Design the link between a motor shaft and a printed plastic belt pulley, in a combat robot's saw drive.

- Shaft: 5 mm, with a flat 0.5 deep, standing 20 out of the bracket. Motor screw heads stand 1.65 out of the same face.
- Pulley: 12 teeth, 13.5 across the bottoms of its grooves. Teeth and flange take up 11.8 of its length, starting 23.4 from the bracket and running toward it. Beyond them, toward the motor, it can form a skirt of up to 21 outside.
- Torque 0.57 N m peak, with hard starts and electric braking, at 16,800 rpm.
- The plastic must not be what grips the shaft, and the pulley must not turn on this part.
- It has to come off the shaft for service.
- Two a year.

Plastic threads would not hold set screws against hard starts, so the grip on the shaft is metal: a small hub turned from aluminium bar.

Under the teeth there is little room. A sleeve 8 across leaves 1.5 mm of aluminium round the shaft and 2.8 mm of plastic under the grooves. It is 11.8 long, as the toothed part is, and knurled to bite into the pulley's bore. It is knurled while still solid, before the 5 mm hole weakens it.

The set screws need more thread than that wall gives. They go into a collar 14 across and 7 long on the motor's side, with 4.5 mm of wall. Two M3 holes face each other, one for a screw on the shaft's flat. Longer screws can stand out of the collar into the pulley's skirt and pin it. The hub ends 4.6 from the bracket, clear of the motor's screw heads.

The model, in build123d:

```python
"""Motor hub. z = 0 is the knurled sleeve's end. Two set screws in the collar hold it, one on the shaft's flat"""

import math
from build123d import *

LEAD_IN = 0.5
LAYER = 0.2
PITCH = 5
PITCH_LINE = 0.57
MOTOR_TEETH = 12
MOTOR_FLANGE_R = 10.5
FLANGE_RIM = 0.6
FLANGE_SLOPE = 0.75
MOTOR_SHAFT_D = 5
MOTOR_FLAT = 0.5
HUB_D = 14
HUB_L = 7
SLEEVE_D = 8
HUB_EDGE = 0.3
MOTOR_FACE_W = 10  # the pulley's teeth, open at one end so that they slide into the belt
SET_SCREWS = {0: MOTOR_SHAFT_D / 2 - MOTOR_FLAT, 180: MOTOR_SHAFT_D / 2}
UP = (Align.CENTER, Align.CENTER, Align.MIN)


def pitch_radius(teeth):
    return teeth * PITCH / (2 * math.pi)


def cone_height(flange_r, teeth):
    return LAYER * round((flange_r - pitch_radius(teeth) + PITCH_LINE) * FLANGE_SLOPE / LAYER)


SLEEVE_L = MOTOR_FACE_W + cone_height(MOTOR_FLANGE_R, MOTOR_TEETH) + FLANGE_RIM


def set_screw_place(angle, r):
    """In the hub's collar, with z pointing outward."""
    return Rot(0, 0, angle) * Location((r, 0, SLEEVE_L + HUB_L / 2), (0, 90, 0))


with BuildPart() as hub:
    with Locations((0, 0, SLEEVE_L)):
        Cylinder(HUB_D / 2, HUB_L, align=UP)
    chamfer(hub.edges().filter_by(GeomType.CIRCLE), HUB_EDGE)
    Cylinder(SLEEVE_D / 2, SLEEVE_L, align=UP)
    chamfer(hub.edges().sort_by(Axis.Z)[0], LEAD_IN)
    Hole(MOTOR_SHAFT_D / 2)
    with Locations(*[set_screw_place(angle, 0) for angle in SET_SCREWS]):
        Cylinder(1.5, HUB_D / 2, align=UP, mode=Mode.SUBTRACT)

result = hub.part
```
